First link of a ceiling robot. Datum: shoulder axis at the underside; elbow at x −310.

- Roof, x 0: neck Ø115, eight M6 on Ø86 from below, first at 11.25°; 4 mm dowel at x 23.5; 28 mm cable way. The cables loop inside as far as x 83.
- Floor, elbow: from below, gear rim Ø110 entering 1.5 mm, with a Ø109.6 x 3.5 flange and Ø65 boss above; twelve M4 on Ø102, driven from above.
- Inside floor, x −185: motor mount 60 x 86, M5 at ±21, ±37. The motor stands up through the roof.
- Roof: cover, M3 at x −310 and −152, y ±52; cable brackets, two M3 each, at x −128, y 34.5 ±10 and x −244, y 39 ±10; earth, M4 at −235, 38.
- Underneath: M8 stop at −358, −48; 4 mm gauge pin at −246.7, 24.4; at x 0 a flush hatch, Ø100 x 3, four M3 on Ø91, first at 45°.

Elbow loads: 98 N m drive, 220 N m tilt. Ends closed by 3 mm plates, four M3 each at y ±57.5, z 5 and 75. 150 a year.

With the elbow bent, its tilt twists this link, so it should be a closed tube. A 6063-T6 extrusion gives one without a core or a 13 kg block: 132 x 80 mm, 460 mm long, with 10 mm decks and 4.5 mm sides. Before openings, 220 N m twists it by about 0.03° over 310 mm.

The thick decks are there for the joints. The gear seat takes 5 mm of the floor and leaves 5 mm under the M4 heads. The seats of neck, gear and motor mount are machined, so none of these bears on raw skin.

The roof has two windows, 81 x 56 mm over the elbow pulley and 79 x 90 mm for motor and mount. The 34 mm between them stays closed for stiffness. Ten 10 mm holes let a key reach gear screws outside the windows.

Under the shoulder, a 50 mm opening and eight 11 mm holes reach cables and screws. The tail ends at 84 mm, just past the cable loop.

CAD program (FreeCAD, mm):

```python
"""Upper arm."""

import math
import FreeCAD as App
import Part
from FreeCAD import Vector

UP, DOWN = Vector(0, 0, 1), Vector(0, 0, -1)
LEAD_IN = 0.5
RECESS = 1.5        # depth of the pilots
FIT = 0.04          # goes onto a bore, or comes off its spigot
PITCH = {3: 0.5, 4: 0.7, 5: 0.8, 6: 1.0, 8: 1.25}
CLEAR = {3: 3.4, 4: 4.5, 5: 5.5, 6: 6.6}
DOWEL_D, DOWEL_L = 4, 8
DOWEL_DEPTH = DOWEL_L / 2 + 0.2

# A crowned aluminium extrusion, measured from the axis that it turns about
REACH = 310         # to the next axis
NOSE = 66           # beyond the next axis
TAIL = 84           # behind its own axis
WIDTH = 132
HEIGHT = 80
CROWN = 4.5
DECK = 10           # floor and roof
SIDE = 4.5

SKIM = 1                                # milled off the inside of a floor, where something is seated on it
ARM_EDGE, ARM_FILLET = 1.5, 4
LID_T, LID_INSET = 3, 5                 # end plates and hatches
HATCH_D = 100
HATCH_LAP = 8
HARNESS_WAY, DRIVER_WAY = 50, 11        # under the shoulder: one opening for the harness, one for each screw
PULLEY_WINDOW, MOTOR_WINDOW = (-337, -256, 28), (-222, -143, 45)     # roof openings: from, to, half width
MOTOR_WINDOW_R, GEAR_SCREW_WAY = 9, 10
WINDOW_R = 6
GEAR_RIM_D, GEAR_FIXED_CIRCLE = 110, 102
CAP_D = 65
CAP_T = 3.5
GEAR_SEAT = RECESS + CAP_T
NECK_D = 115
NECK_CIRCLE = 86
JOINT_DOWEL = 23.5
SHOULDER_SLEEVE_D = 28
DOG_BACK = 68
DOG_NOSE = 51       # its width where it meets the buffer
DOG_BUFFER = 68     # from the axis
DOG_TURN = 45
STOP_SCREW = 8
ELBOW_SPAN = 125
ELBOW_MOUNT_SCREWS = (21, 37)           # x, y
HOOD_X = (-340, -137)
HOOD_W = 92
HOOD_LIP = 11
BRACKET_SCREW = (12, 10)
BRACKET_AT = {"shoulder": (-116, 34.5), "elbow": (-232, 39)}
UPPER_EARTH = (-235, 38)
ELBOW_MOTOR_X = ELBOW_SPAN - REACH


def ring(circle, count, z, start=0, x=0, y=0):
    turns = [math.radians(start + 360 * k / count) for k in range(count)]
    return [Vector(x + circle / 2 * math.cos(t), y + circle / 2 * math.sin(t), z) for t in turns]


def pairs(xs, y, z):
    return [Vector(x, side * y, z) for x in xs for side in (1, -1)]


def four(half, z, x=0, y=0):
    return [Vector(x + a * half[0], y + b * half[1], z) for a in (-1, 1) for b in (1, -1)]


def drilled(d, at, into, depth, sink=0, pilot=()):
    """Cutters for like holes, entering at points along a direction.

    sink: countersink or lead-in, across
    pilot: diameter and full depth of the drill that goes before a tap or reamer
    """
    profile = [(0, 0)]
    profile += [(sink, 0), (d, (d - sink) / 2)] if sink else [(d, 0)]
    profile += [(d, -depth)]
    if pilot:
        pilot_d, pilot_depth = pilot
        tip = pilot_depth + pilot_d / 2 * math.tan(math.radians(20))
        profile += [(pilot_d, -depth), (pilot_d, -pilot_depth), (0, -tip)]
    else:
        profile += [(0, -depth)]
    points = [Vector(across / 2, 0, z) for across, z in profile]
    section = Part.Face(Part.makePolygon(points + points[:1]))
    cutter = section.revolve(Vector(0, 0, 0), Vector(0, 0, 1), 360)
    turned = App.Rotation(DOWN, into)
    return [cutter.transformed(App.Placement(p, turned).toMatrix()) for p in at]


def tapped(d, at, into, depth, through=False):
    pilot = () if through else (d - PITCH[d], depth + 2 * PITCH[d])
    return drilled(d, at, into, depth, pilot=pilot)


def clear(d, at, into, depth):
    return drilled(CLEAR[d], at, into, depth)


def sunk(d, at, into, depth):
    return drilled(CLEAR[d], at, into, depth, sink=2.24 * d)


def dowelled(at, into, depth=DOWEL_DEPTH):
    return drilled(DOWEL_D, at, into, depth, pilot=(DOWEL_D - 0.2, depth + 0.6))


def bored(d, at, into, depth):
    return drilled(d, at, into, depth, sink=d + 2 * LEAD_IN)


def gear_screws(z, x=0):
    return ring(GEAR_FIXED_CIRCLE, 12, z, 15, x)


def neck_screws(z):
    """The screws that hold the arm to the neck."""
    return ring(NECK_CIRCLE, 8, z, 11.25)


def toward_dog(point, x=0):
    return App.Rotation(Vector(0, 0, 1), DOG_TURN).multVec(point) + Vector(x, 0, 0)


def stop_place(x=0):
    return toward_dog(Vector(-DOG_BUFFER, 0, 0), x)


def mastering_hole(x=0):
    """The joint stands at zero when its dog touches a gauge pin that is stuck in here."""
    return dowelled([toward_dog(Vector(DOG_BACK - 6, -(DOG_NOSE + DOWEL_D) / 2, 0), x)], UP, 6)


def corner_screws():
    """Across the section and up it."""
    y = WIDTH / 2 - CROWN - LID_INSET + 1
    return [(side * y, z) for side in (1, -1) for z in (LID_INSET, HEIGHT - LID_INSET)]


def arm_ends():
    return -REACH - NOSE, TAIL


def end_holes():
    return [tapped(3, [Vector(x, y, z) for y, z in corner_screws()], Vector(way, 0, 0), 8)
            for x, way in zip(arm_ends(), (1, -1))]


def hatch_screws(d, z):
    return ring(d - HATCH_LAP - 1, 4, z, 45)


def hatch_holes(d, opening):
    return [bored(d + 0.5, [Vector(0, 0, 0)], UP, LID_T),
            bored(opening, [Vector(0, 0, LID_T)], UP, DECK - LID_T),
            tapped(3, hatch_screws(d, LID_T), UP, DECK - LID_T, True)]


def bracket_screws(z, x=0, y=0, way=1):
    return [Vector(x + way * BRACKET_SCREW[0], y + side * BRACKET_SCREW[1], z) for side in (1, -1)]


def bracket_holes(name):
    return sunk(3, bracket_screws(HEIGHT, *BRACKET_AT[name], -1), DOWN, DECK)


def hood_screws(z):
    return pairs((-REACH, HOOD_X[1] - 15), (HOOD_W + HOOD_LIP) / 2 + 0.5, z)


UPPER_HOLES = [
    bored(NECK_D + FIT, [Vector(0, 0, HEIGHT)], DOWN, RECESS),
    bored(SHOULDER_SLEEVE_D + 2, [Vector(0, 0, HEIGHT - RECESS)], DOWN, DECK - RECESS),
    clear(6, neck_screws(HEIGHT - RECESS), DOWN, DECK - RECESS),
    dowelled([Vector(JOINT_DOWEL, 0, HEIGHT - RECESS)], DOWN),
    bracket_holes("shoulder"), bracket_holes("elbow"),
    tapped(3, hood_screws(HEIGHT), DOWN, DECK, True),
    tapped(4, [Vector(*UPPER_EARTH, HEIGHT)], DOWN, DECK, True),
    drilled(GEAR_SCREW_WAY, gear_screws(HEIGHT, -REACH)[1:-1], DOWN, DECK),      # the other two lie under the pulley's window
    bored(GEAR_RIM_D + FIT, [Vector(-REACH, 0, 0)], UP, GEAR_SEAT),
    bored(CAP_D, [Vector(-REACH, 0, GEAR_SEAT)], UP, DECK - GEAR_SEAT),
    clear(4, gear_screws(GEAR_SEAT, -REACH), UP, DECK - GEAR_SEAT),
    tapped(5, four(ELBOW_MOUNT_SCREWS, 0, ELBOW_MOTOR_X), UP, DECK, True),
    tapped(STOP_SCREW, [stop_place(-REACH)], UP, DECK, True), mastering_hole(-REACH),
    *hatch_holes(HATCH_D, HARNESS_WAY), drilled(DRIVER_WAY, neck_screws(LID_T), UP, DECK - LID_T),
    *end_holes()]


def oblong(x0, x1, half, r, z, depth):
    """A block with rounded upright edges, from z up."""
    block = Part.makeBox(x1 - x0, 2 * half, depth, Vector(x0, -half, z))
    return block.makeFillet(r, [e for e in block.Edges if e.BoundBox.ZLength > depth / 2])


def arm_section(x, hollow=False):
    """The extrusion's outside, or the room in it: flat above and below, crowned at the sides."""
    crown = WIDTH / 2 - SIDE * hollow
    radius = (CROWN ** 2 + (HEIGHT / 2) ** 2) / (2 * CROWN) - SIDE * hollow
    rise = HEIGHT / 2 - DECK * hollow
    flat, mid = crown - radius + math.sqrt(radius ** 2 - rise ** 2), HEIGHT / 2
    a, b = Vector(x, flat, mid - rise), Vector(x, flat, mid + rise)
    c, d = Vector(x, -flat, mid + rise), Vector(x, -flat, mid - rise)
    edges = [Part.Arc(a, Vector(x, crown, mid), b), Part.LineSegment(b, c),
             Part.Arc(c, Vector(x, -crown, mid), d), Part.LineSegment(d, a)]
    return Part.Face(Part.Wire([e.toShape() for e in edges]))


def extrusion():
    nose, tail = arm_ends()
    length = tail - nose
    bars = []
    for hollow, r in ((False, ARM_EDGE), (True, ARM_FILLET)):
        bar = arm_section(nose, hollow).extrude(Vector(length, 0, 0))
        bars.append(bar.makeFillet(r, [e for e in bar.Edges if abs(e.Length - length) < 0.001]))
    return bars[0].cut(bars[1])


def motor_pad():
    """On the upper arm's floor, just inside the window that the cutter comes through."""
    x0, x1, half = MOTOR_WINDOW
    return oblong(x0 + 0.5, x1 - 0.5, half - 0.5, MOTOR_WINDOW_R - 0.5, DECK - SKIM, SKIM)


def make_upper_arm():
    """The roof stays closed between its two windows, and the floor round the shoulder's screws, so that the tube is stiff in twist."""
    arm = extrusion()
    arm = arm.cut(oblong(*PULLEY_WINDOW, WINDOW_R, HEIGHT - DECK, DECK))
    arm = arm.cut(oblong(*MOTOR_WINDOW, MOTOR_WINDOW_R, HEIGHT - DECK, DECK))
    arm = arm.cut(motor_pad())
    for holes in UPPER_HOLES:
        arm = arm.cut(holes)
    return arm.removeSplitter()


result = make_upper_arm()
Part.show(result)
```
